The fixed foot of a 10 kg robot arm; it houses the first axis's drive. Datum: floor plane and vertical axis, with +x to the rear.

- Mounting: four M16 bolts on a 200 mm square, on a floor or ceiling.
- Reducer: case 182 mm, 222 mm flange seated at z = 230, eight M10 on 204 mm. The turning arm starts at z = 270.
- Motor: 100 mm square, hanging at x = 84 with its face at z = 174; pilot 95 mm, four M8 on 115 mm. Its pinion runs in grease above.
- Centre gear: bearing 55 × 72 × 9, top at z = 190, with a 48 × 62 × 6 seal below it.
- A travel stop stands at x = 147, z = 250.
- Cables enter from the rear, through a plate with a 130 × 180 mm field of connectors.
- Loads: 1,500 Nm tilting, 1,190 Nm about the axis.
- IP67; 400 a year.

The base must hold a gear train in line, keep water out and take 1,500 Nm of tilt. On bolts 200 mm apart that is 1,500 / 0.2 / 2 = 3.75 kN each when the arm pulls square to the foot. Along a diagonal, 283 mm from bolt to bolt, one bolt takes 1,500 / 0.283 = 5.3 kN, which is still little for M16.

At 400 a year I choose ductile iron, sand cast round one core and milled from six sides. Drum and connector box are one casting, so no joint between them needs sealing. The drum's wall is about 9 mm thick below the deck, the box's 7 mm.

A deck divides the inside. The motor hangs under it, and the gears run in grease above it. Bearing and seal share one stepped bore in the deck, cut from above like the reducer's seat.

The underside is relieved by 4 mm, so the foot stands on its four corners and not on a high middle. A solid column in the box's top takes the stop in a 22 mm hole, 40 mm deep. Flat pads on both sides have M12 threads for transport brackets.

CAD program (CadQuery, mm):

```python
"""Base."""

import math
import cadquery as cq

STOCK = 3  # on cast faces that are machined
DRAFT = 1.2
LEAD = 0.5  # lead-in chamfers
SLIDE = 0.02  # play of a bearing ring that slides, or is set in retaining compound
ZERO_KEY = 5  # width of the gauge that lines up the two zero slots of a joint
FOOT, FOOT_HEIGHT, FOOT_RELIEF = 240, 24, 4
FOOT_PITCH, FOOT_HOLE = 200, 18  # M16 floor bolts
BASE_TOP, BASE_LOW_R, BASE_R = 268, 116, 126
BOX_HALF, BOX_BOTTOM, BOX_EAVE, BOX_TOP, BOX_REAR = 82, 12, 204, 234, 212
LUG_X, LUG_Y, LUG_Z = 37, 130, 224
STOP_X = 147
STOP_Z = 250
STOP_PIN_D, STOP_SOCKET = 22, 40  # in a crash the pin bends, and is renewed
MOTOR_SIDE, MOTOR_CORNER, MOTOR_PCD, MOTOR_PILOT = 100, 12, 115, 95  # 1.5 kW, axis 1
REDUCER_CASE, REDUCER_FLANGE, REDUCER_LOWER = 182, 222, 46
CASE_BOLT_PCD, CASE_BOLT_COUNT, CASE_BOLT = 204, 8, 10
TABLE_Z = 276
DECK_Z = 174
MODULE, PINION_TEETH, WHEEL_TEETH = 2, 20, 64
GEAR_BEARING, TUBE_SEAL = (55, 72, 9), (48, 62, 6)  # 6811
RIM_SEAL, RIM_SEAT = (226, 238, 8), 6  # axial lip seal between base and turret, and the depth of its seat
TUBE_SEAT = TUBE_SEAL[2] + 0.5  # depth; the seal stands back from the gear bearing's turning ring
SQUEEZE = 0.2
MOTOR_RING = (54, 3)


def facing(normal, x_dir):
    return lambda x=0, y=0, z=0: cq.Plane((x, y, z), x_dir, normal)


top, under = facing((0, 0, 1), (1, 0, 0)), facing((0, 0, -1), (1, 0, 0))
left, right = facing((0, -1, 0), (1, 0, 0)), facing((0, 1, 0), (-1, 0, 0))
front, rear = facing((-1, 0, 0), (0, -1, 0)), facing((1, 0, 0), (0, 1, 0))


def flanks(x, y, z):
    return left(x, -y, z), right(x, y, z)


def polar(r, angle, x=0, y=0):
    return x + r * math.cos(math.radians(angle)), y + r * math.sin(math.radians(angle))


def bolt_circle(d, count, first=0):
    return [polar(d / 2, first + 360 * k / count) for k in range(count)]


def corners(w, h, x=0, y=0):
    return [(x + w / 2, y - h / 2), (x + w / 2, y + h / 2), (x - w / 2, y + h / 2), (x - w / 2, y - h / 2)]


def oblong(w, h, r, x=0, y=0):
    """The corner circles of a rounded rectangle."""
    return [(*p, r) for p in corners(w - 2 * r, h - 2 * r, x, y)]


def rounded(points):
    """The corner circles of a convex polygon, given anticlockwise as (x, y, radius)."""
    circles = []
    for k, (x, y, r) in enumerate(points):
        a, b = (cq.Vector(p[0] - x, p[1] - y, 0).normalized() for p in (points[k - 1], points[(k + 1) % len(points)]))
        centre = cq.Vector(x, y, 0) + (a + b) * (r / a.cross(b).Length)
        circles.append((centre.x, centre.y, r))
    return circles


def grown(circles, by):
    return [(x, y, r + by) for x, y, r in circles]


def arcs(circles):
    """The arcs (x, y, radius, from, to) of a band drawn taut anticlockwise round circles."""
    leave = [math.degrees(math.atan2(v - y, u - x) - math.acos((r - s) / math.hypot(u - x, v - y)))
             for (x, y, r), (u, v, s) in zip(circles, circles[1:] + circles[:1])]
    return [(*c, leave[k - 1], leave[k - 1] + (leave[k] - leave[k - 1]) % 360) for k, c in enumerate(circles)]


def band(plane, circles, z=0):
    """That band as a wire, at the height z over the plane."""
    wire = cq.Workplane(plane).workplane(offset=z)
    if len(circles) == 1:
        x, y, r = circles[0]
        return wire.moveTo(x, y).circle(r)
    for k, (x, y, r, a, b) in enumerate(arcs(circles)):
        start = polar(r, a, x, y)
        wire = wire.lineTo(*start) if k else wire.moveTo(*start)
        wire = wire.threePointArc(polar(r, (a + b) / 2, x, y), polar(r, b, x, y))
    return wire.close()


def prism(plane, circles, height):
    return band(plane, circles).extrude(height)


def stepped(plane, circles, levels):
    """A solid of one outline, set in by a different amount at each level: (height, inset)."""
    wires = [band(plane, grown(circles, -inset), z).val() for z, inset in levels]
    return cq.Workplane(obj=cq.Solid.makeLoft(wires, True))


def boss(plane, circles, depth, draft=DRAFT):
    """A drafted pad whose face lies on the plane; it widens toward its root."""
    return stepped(plane, circles, [(-depth, -depth * math.tan(math.radians(draft))), (0, 0)])


def astride(circles, to_left, to_right):
    """An outline (x, z) drawn to both sides of the parting plane y = 0, with draft."""
    slope = math.tan(math.radians(DRAFT))
    return stepped(left(), circles, [(-to_right, slope * to_right), (0, 0), (to_left, slope * to_left)])


def disc(d, x=0, y=0):
    return [(x, y, d / 2)]


POINT = 0.182
PITCH = {3: 0.5, 4: 0.7, 5: 0.8, 6: 1, 8: 1.25, 10: 1.5, 12: 1.75}


def spun(plane, profile, points=((0, 0),)):
    """Solids of revolution about the plane's normal, from (radius, height) corners."""
    solid = cq.Workplane("XZ").polyline(profile).close().revolve(360, (0, 0), (0, 1)).val()
    return cq.Workplane(plane).pushPoints(points).eachpoint(lambda loc: solid.moved(loc), True)


def flat(plane, width, height, over=STOCK + 1):
    return prism(plane, oblong(width, height, 1), over)


def pocket(plane, circles, depth, over=0):
    return band(plane, circles, -depth).extrude(depth + over)


def bore(plane, d, depth, fit=True):
    r = d / 2
    mouth = [(r + LEAD, 0), (r, -LEAD)] if fit else [(r, 0)]
    return spun(plane, [(0, 0), *mouth, (r, -depth), (0, -depth)])


def tapped(plane, points, d, depth, through=False, pitch=None):
    pitch = pitch or PITCH[d]
    drill = d - pitch
    thread = depth + 2.2 * pitch * through
    drilled_depth = depth + (3.9 if through else 2) * pitch
    profile = [(0, 0), (d / 2, 0), (d / 2, -thread), (drill / 2, -thread), (drill / 2, -drilled_depth), (0, -drilled_depth - POINT * drill)]
    return spun(plane, profile, points)


def drilled(plane, points, d, depth, seat=0, over=0, ream=False):
    """Drilled holes; seat: counterbore down to the plane."""
    r = d / 2
    mouth = [(0, over), (seat / 2, over), (seat / 2, 0), (r, 0)] if seat else [(0, 0), (r, 0)]
    tip = [(r - 0.1, -depth), (r - 0.1, -depth - 0.6), (0, -depth - 0.6 - POINT * (d - 0.2))] if ream else [(0, -depth - POINT * d)]
    return spun(plane, [*mouth, (r, -depth), *tip], points)


def machine(body, *cuts):
    """Takes the features of one set-up away."""
    tools = cq.Workplane().newObject([solid for cut in cuts for solid in cut.vals()])
    return body.cut(tools, clean=False)


def gland(ring):
    """Outer diameter and height of the room for an O-ring between two faces."""
    inner, cord = ring
    return inner + 2 * cord, cord * (1 - SQUEEZE)


def zero_slot(face, r, angle, depth, length=6):
    """A slot for the zeroing gauge, from the radius r outward; its partner lies across the joint at the axis's zero."""
    return pocket(face, [(*polar(r + ZERO_KEY / 2 + run, angle), ZERO_KEY / 2) for run in (0, length)], depth)


MOTOR_1_AT = MODULE * (PINION_TEETH + WHEEL_TEETH) / 2, 0
BOTTOM_OPENING = [(0, 0, 82), (142, -60, 12), (142, 60, 12)]
BOTTOM_HOLES = [*(polar(89.5, a) for a in (95, 137, 180, 223, 265)), (165, 0), *((x, way * y) for x, y in ((55, 85), (112, 79), (165, 60)) for way in (-1, 1))]
BOX_HOLES = [(y, z) for z, half in ((22, 73), (112, 74), (200, 73)) for y in (-half, half)] + [(0, 19), (0, 225)]
GREASE_INLET = left(0, -122.5, 204)
DRAIN = right(0, 123.5, 234.5)
RELIEF_PORT = right(168, BOX_HALF - 1, 150)
EARTH_PAD = rear(170, 59, 85)
EARTH_BAR = (8, 84, 12)
EARTH_BAR_HOLES = [(0, -37), (0, 37)]
PILOT_DEPTH, PILOT_GAP = 3.5, 0.5  # seat of a motor's pilot, and the room over it


def box_section(wall=0):
    side = [(BOX_HALF, BOX_BOTTOM, 10), (BOX_HALF, BOX_EAVE, 10), (BOX_HALF - 26, BOX_TOP - 1.5, 10)]
    return grown(rounded([*side, (0, BOX_TOP, 20), *((-y, z, r) for y, z, r in side[::-1]), (0, BOX_BOTTOM - 2, 20)]), -wall)


BOX_OPENING = rounded([(67, 27, 8), (67, 197, 8), (49, 218, 8), (-49, 218, 8), (-67, 197, 8), (-67, 27, 8)])


def foot_blend():
    foot, wall = (BASE_LOW_R + 3.6, FOOT_HEIGHT + 0.5), (BASE_LOW_R + 0.3, FOOT_HEIGHT + 8)
    return (
        cq.Workplane("XZ")
        .moveTo(foot[0], FOOT_HEIGHT - 4)
        .lineTo(BASE_LOW_R - 4, FOOT_HEIGHT - 4)
        .lineTo(BASE_LOW_R - 4, wall[1] + 2)
        .lineTo(wall[0], wall[1] + 2)
        .lineTo(*wall)
        .tangentArcPoint(foot, relative=False)
        .close()
        .revolve(360, (0, 0), (0, 1))
    )


def base_skin():
    skin = astride(oblong(FOOT + 4, FOOT_HEIGHT + 8, 4, 0, FOOT_HEIGHT / 2 - 1.5), FOOT / 2 + 2, FOOT / 2 + 2)
    skin = skin.intersect(prism(top(z=-STOCK), oblong(FOOT + 6, FOOT, 14), 40))

    taper = (BASE_R - BASE_LOW_R) * (BASE_TOP + STOCK) / (BASE_TOP + STOCK - FOOT_HEIGHT + 2)
    drum = spun(
        cq.Plane((0, 0, 0), (-1, 0, 0), (0, 0, 1)),
        [(0, 0), (BASE_R - taper, 0), (BASE_R, BASE_TOP + STOCK), (0, BASE_TOP + STOCK)],
    )
    box = prism(rear(60), box_section(), BOX_REAR + STOCK - 60)
    # the fillet runs along the seam of drum and box
    seam = cq.selectors.BoxSelector((60, -100, 0), (140, 100, BASE_TOP), boundingbox=True)
    blended = drum.union(box).edges(seam).fillet(8)
    above_foot = cq.Workplane("XY", origin=(0, 0, FOOT_HEIGHT - 2)).box(600, 600, 300, centered=(True, True, False))
    skin = skin.union(blended.intersect(above_foot)).union(box.cut(above_foot)).union(foot_blend())

    skin = skin.union(prism(top(), disc(240), 130).intersect(astride(oblong(30, 100, 4, -115, 91), 50, 50)))  # pad under the type plate
    skin = skin.union(astride(oblong(76, 25, 4, 138, 8.5), BOX_HALF - 1, BOX_HALF - 1))  # seat of the bottom plate
    for side in flanks(0, LUG_Y + STOCK, LUG_Z):
        for x in (-LUG_X, LUG_X):
            skin = skin.union(boss(side, oblong(29, 30, 5, x), 24, 3))
    return skin.union(astride(oblong(54, 26, 3, STOP_X - 4, STOP_Z - 13), 22, 22))


def base_cores():
    """The motor room with the box, and the gear room above the deck"""
    r = BASE_R - 9
    return (
        spun(top(), [(0, FOOT_HEIGHT - 4), (r - BASE_R + BASE_LOW_R, FOOT_HEIGHT - 4), (r, BASE_TOP), (0, BASE_TOP)])
        .union(prism(rear(50), box_section(7), BOX_REAR - 64))
        .cut(prism(top(z=DECK_Z - STOCK), disc(2 * BASE_R - 6), 120))
        .cut(prism(top(z=DECK_Z - STOCK), oblong(160, 200, 5, 60), 24))
        .cut(prism(top(z=STOP_Z - STOP_SOCKET - 16), oblong(54, 42, 8, STOP_X - 6), 40))
        .cut(band(EARTH_PAD, oblong(28, EARTH_BAR[1] + 4, 4, 8), STOCK).extrude(-STOCK - 18))
        .union(prism(rear(BOX_REAR - 20), BOX_OPENING, 30))
        .union(prism(top(z=-10), BOTTOM_OPENING, 40))
        .union(spun(top(), [(0, 160), (27, 160), (27, 193), (86, 193), (87, 233), (110, 233), (110, 280), (0, 280)]))
    )


SEAT_1 = TABLE_Z - REDUCER_LOWER
GEAR_SEAT_Z = DECK_Z + 16
ZERO_1 = -79

part = base_skin().cut(base_cores(), clean=False)

part = machine(
    part,
    # foot and its reliefs
    flat(under(), FOOT + 10, FOOT + 6),
    pocket(under(), oblong(156, FOOT + 70, 33), FOOT_RELIEF, 1),
    pocket(under(), oblong(FOOT + 140, 168, 33, 30), FOOT_RELIEF, STOCK + 2),
    # seat of the bottom plate
    pocket(under(), [(0, 0, 98), (150, -48, 33), (150, 48, 33)], FOOT_RELIEF, 1),
    # floor bolts, dowels, bottom plate
    drilled(under(), corners(FOOT_PITCH, FOOT_PITCH), FOOT_HOLE, FOOT_HEIGHT + 3),
    drilled(under(z=FOOT_RELIEF), [(-60, 109), (60, 109)], 8, 12, ream=True),
    tapped(under(z=FOOT_RELIEF), BOTTOM_HOLES, 4, 10),
    # motor seat, motor pilot, pinion room, O-ring seat, motor screws
    pocket(under(*MOTOR_1_AT, DECK_Z), oblong(MOTOR_SIDE + 3, MOTOR_SIDE + 3, MOTOR_CORNER + 1), 0, STOCK + 1),
    bore(under(*MOTOR_1_AT, DECK_Z), MOTOR_PILOT, PILOT_DEPTH),
    bore(under(*MOTOR_1_AT, DECK_Z + PILOT_DEPTH), 50, 30, fit=False),
    bore(under(*MOTOR_1_AT, DECK_Z + PILOT_DEPTH), gland(MOTOR_RING)[0], gland(MOTOR_RING)[1] - PILOT_GAP, fit=False),
    tapped(under(*MOTOR_1_AT, DECK_Z), bolt_circle(MOTOR_PCD, 4, 45), 8, 14),
)

part = machine(
    part,
    # rim, flange room, rim seal seat
    flat(top(z=BASE_TOP), 2 * BASE_R + 4, 2 * BASE_R + 4),
    bore(top(z=BASE_TOP), REDUCER_FLANGE + 4, BASE_TOP - SEAT_1, fit=False),
    bore(top(z=BASE_TOP), RIM_SEAL[1], RIM_SEAT),
    # reducer
    bore(top(z=SEAT_1), REDUCER_CASE, 24),
    tapped(top(z=SEAT_1), bolt_circle(CASE_BOLT_PCD, CASE_BOLT_COUNT, 180 / CASE_BOLT_COUNT), CASE_BOLT, 21),
    # gear room floor, bearing seat, seal seat
    bore(top(z=GEAR_SEAT_Z + 4), 100, 4, fit=False),
    bore(top(z=GEAR_SEAT_Z), GEAR_BEARING[1] + SLIDE, GEAR_BEARING[2]),
    bore(top(z=GEAR_SEAT_Z - GEAR_BEARING[2]), TUBE_SEAL[1], TUBE_SEAT),
    # zero slot of axis 1, stop pin
    zero_slot(top(z=BASE_TOP), BASE_R - 3, ZERO_1, 12),
    drilled(top(STOP_X, 0, STOP_Z), [(0, 0)], STOP_PIN_D, STOP_SOCKET, ream=True),
    # floor bolt seats
    cq.Workplane(top(z=FOOT_HEIGHT - 1)).pushPoints(corners(FOOT_PITCH, FOOT_PITCH)).circle(30.5 / 2).extrude(STOCK),  # as wide as the tool that passes the rim
)

part = machine(
    part,
    # box face, connector plate
    flat(rear(BOX_REAR, 0, 122), 170, 230),
    tapped(rear(BOX_REAR), BOX_HOLES, 4, 10),
    # earth bar
    pocket(EARTH_PAD, oblong(18, EARTH_BAR[1] + 18, 6.5, -3), 0, STOCK + 1),
    tapped(EARTH_PAD, EARTH_BAR_HOLES, 5, 10),
)

# lugs for the transport brackets
for side in flanks(0, LUG_Y, LUG_Z):
    part = machine(part, flat(side, 110, 36), tapped(side, [(-LUG_X, 0), (LUG_X, 0)], 12, 14))

part = machine(
    part,
    # a spot face, a way into the gear room, and the thread of an M10 plug
    pocket(GREASE_INLET, disc(15), 0, STOCK),
    drilled(GREASE_INLET, [(0, 0)], 8.5, 40),
    tapped(GREASE_INLET, [(0, 0)], 10, 13),
    # gauge hole
    drilled(left(0, -BASE_R, 246), [(0, 0)], 4, 5),
)

part = machine(
    part,
    # drain plug
    pocket(DRAIN, disc(15), 0, STOCK),
    tapped(DRAIN, [(0, 0)], 10, 11, True),
    # relief valve
    pocket(RELIEF_PORT, disc(30), 0, 2),
    tapped(RELIEF_PORT, [(0, 0)], 20, 7, True, 1.5),
)

# rivet holes of the type plate
part = machine(part, drilled(front(-110, 0, 150), corners(88, 64), 3, 3, 6, 8))

result = part
```
